The last metre of the dinosaur's tail turns 16° one way and 14.5° the other on an upright shaft, which is yours to design. Use the middle of the tail's fork as datum.

Two bearing units of 20 mm bore are centred 90 mm above and below it. Their inner rings are 31 mm long, start 77.3 mm from the datum and are locked by set screws. The fork has slots 29 mm wide, and the shaft must go in sideways through them before the bearings are slid on from above and below. Two plates get welded to the shaft, centred 42 mm above and 32 mm below the datum; they will be bored to suit you. Welding may pull the fork slightly, so leave a little end play.

With a child on the tail, the plates bring in 500 N m of bending. Number needed: 30 a year.

500 N m over bearings 180 mm apart makes 2.8 kN on each. At the lower plate, 58 mm from its bearing, that bends the shaft with 161 N m.

I turn it from C45 bar, 25 mm in the middle: 161 N m / 1534 mm³ = 105 MPa, and it still passes the 29 mm slots. C45 can crack beside a weld, so it is preheated before the plates are welded on.

Both ends are turned down to 19.98 mm, which slides into the 20 mm rings. The stress at the seats is about 48 MPa. The shoulders are 153.1 mm apart, where the rings leave 154.6 mm, so there is 1.5 mm of play for a fork that has moved in welding. At 219 mm overall, the ends stand just outside the rings and the set screws bear on full diameter. Edges at ends and shoulders have 1 mm chamfers, which lead the rings on.

The model, in FreeCAD:

```python
"""Tip shaft."""

import FreeCAD as App
import Part
from FreeCAD import Vector

# UCF204
SHAFT, CENTRE, LONG, INSET = 20, 15, 31, 12.7
END_FLOAT = 1.5
TIP_LOW = 1420
TIP_HIGH = 1570


def pivot(seat, middle, between, length):
    """A shaft along z about its middle: a bearing seat at each end, with a shoulder for the inner ring."""
    r, big, a, b = seat / 2 - 0.01, middle / 2, between / 2, length / 2
    half = [(big, a - 1), (big - 1, a), (r, a), (r, b - 1), (r - 1, b), (0, b)]
    points = [Vector(x, 0, -z) for x, z in half[::-1]] + [Vector(x, 0, z) for x, z in half]
    profile = Part.Face(Part.makePolygon(points + points[:1]))
    return profile.revolve(Vector(0, 0, 0), Vector(0, 0, 1), 360)


between = TIP_HIGH - TIP_LOW + 2 * (CENTRE - INSET) - END_FLOAT
length = round(between + 2 * LONG) + 4

result = pivot(SHAFT, SHAFT + 5, between, length)
Part.show(result)
```
